- Job: the lowest piece of a palletizing robot's hollow pedestal; it spreads the load on a concrete floor and takes the floor anchors.
- Above it: a welded sheet shell, 850 mm (x) by 1,060 mm (y) outside, walls 5 mm, centred on the foot. Both x ends have service doors.
- Floor anchors: M20, tightened from above, outside the shell.
- Loads: about 6 kN·m of tilt in any direction and 4 kN·m of torque about the vertical.
- Room on the floor: 1,100 mm in x, 1,300 mm in y.
- The robot has to stay light enough for a small forklift.
- Indoors, dry, dusty. 300 a year.

The shell has to be welded on and the anchors reached with a socket, so the foot is a flat frame wider than the shell. It is laser-cut from 15 mm S235, which welds readily to the shell.

It measures 910 × 1,180 mm. The rim stands out 60 mm on the two sides without doors and carries eight 22 mm holes at y = ±560, x = ±135 and ±400. The door ends stay free of bolts.

With 6 kN·m tilting it along x, the farthest anchors pull about 2.2 kN each. That acts 30 mm from the shell wall: 65 N·m on a 60 mm wide strip of 15 mm plate, or 29 MPa.

The middle does no work. A 730 × 940 mm window takes out about 81 kg and leaves 60 mm of plate inside the shell's outer face. Its corners have a 40 mm radius.

CAD program (CadQuery, mm):

```python
"""Pedestal foot."""

import cadquery as cq

CLEAR = {3: 3.4, 4: 4.5, 5: 5.5, 6: 6.6, 8: 9, 10: 11, 12: 13.5, 16: 17.5, 20: 22}
PED_L = 850
PED_W = 1060
PED_PLATE = 15
PED_FOOT = 60                               # the foot's rim
ANCHORS = [(x, y * (PED_W + PED_FOOT) / 2) for x in (-400, -135, 135, 400) for y in (-1, 1)]    # M20 anchors


def rectangle(length, width, radius):
    return cq.Sketch().rect(length, width).vertices().fillet(radius).reset()


result = (
    cq.Workplane("XY")
    .placeSketch(rectangle(PED_L + PED_FOOT, PED_W + 2 * PED_FOOT, 20))
    .extrude(PED_PLATE)
    .cut(
        cq.Workplane("XY")
        .placeSketch(rectangle(PED_L - 2 * PED_FOOT, PED_W - 2 * PED_FOOT, 40))
        .extrude(PED_PLATE)
    )
    .cut(
        cq.Workplane("XY")
        .pushPoints(ANCHORS)
        .circle(CLEAR[20] / 2)
        .extrude(PED_PLATE)
    )
)
```
